A loose bowl of test tubes turns on this upright spindle in a fraction collector. Heights are from the top of the steel floor plate, in mm.
- Stands on the plate, which has a 6.6 hole on the axis, and is fixed from below.
- A housing steadies it in a 16.03 bore from 30.5 to 70.5.
- A drip tray surrounds it; the tray's central pipe, 16.3 bore, ends at 82.5 and must be held down.
- The bowl rests on a thrust washer, 12.2 × 18 × 1, whose underside is at 105.5. Its bush, 12 bore, reaches from 106.5 to 142.5.
- Load: 50 N down, and 3.2 N m of tilt when one side is filled first.
- The bowl is lifted off and dropped on by hand. Buffer may run down the spindle.
- 2,000 a year.

Buffer and a running surface call for stainless steel, and 303 turns freely. Bright bar of 16 mm already fits the housing's bore, so the lower 105.5 mm needs no turning on its diameter.

There the bar steps down to a journal of 11.85 mm, which leaves 0.15 mm of play in the bush. The step is the shoulder for the thrust washer. The tilt bends the journal's root to 3,200 / 163 = 20 MPa, far below what the steel bears.

The journal ends at 146.5 mm, and its last 4 mm taper by 2 mm a side, so that the bowl finds its way on when it is lowered blind. A groove 1.5 mm wide and 12 mm across, starting at 82.7 mm, takes a retaining clip just over the tray's pipe. The foot is tapped M6, 14 mm deep, for a screw through the plate.

CAD program (build123d, mm):

```python
"""Spindle. Screwed to the floor plate, which takes the bowl's weight; the housing only guides it. The plate's top is at z = 5.5."""

from build123d import *

SHEET = 1.5
PLATE_Z = 4
FLOOR_Z = PLATE_Z + SHEET
STANDPIPE_Z = 88
SPINDLE_D = 16
SHOULDER_Z = 111
SPINDLE_TOP = 152
CLIP_Z, CLIP_GROOVE, CLIP_SEAT = STANDPIPE_Z + 0.2, 1.5, 12  # DIN 6799
BUSH_BORE = 12
JOURNAL_PLAY = 0.15
SPINDLE_TAP = 14


def turned(profile, place=Location(), mode=Mode.ADD):
    """Revolves (radius, z) corners about the z of place."""
    with BuildSketch(Plane(place * Plane.XZ.location)) as section:
        Polygon(*profile, align=None)
    revolve(section.sketch, Axis(place.position, Plane(place).z_dir), mode=mode)


CUT = Mode.SUBTRACT
JOURNAL_D = BUSH_BORE - JOURNAL_PLAY

body, journal, tapped = SPINDLE_D / 2, JOURNAL_D / 2, FLOOR_Z + SPINDLE_TAP
with BuildPart() as spindle:
    turned([(0, FLOOR_Z), (body - 0.5, FLOOR_Z), (body, FLOOR_Z + 0.5), (body, SHOULDER_Z), (journal, SHOULDER_Z), (journal, SPINDLE_TOP - 4), (journal - 2, SPINDLE_TOP), (0, SPINDLE_TOP)])
    turned([(CLIP_SEAT / 2, CLIP_Z), (SPINDLE_D, CLIP_Z), (SPINDLE_D, CLIP_Z + CLIP_GROOVE), (CLIP_SEAT / 2, CLIP_Z + CLIP_GROOVE)], mode=CUT)
    turned([(0, FLOOR_Z), (3, FLOOR_Z), (3, tapped), (2.5, tapped), (2.5, tapped + 3), (0, tapped + 4.5)], mode=CUT)  # M6

result = spindle.part
```
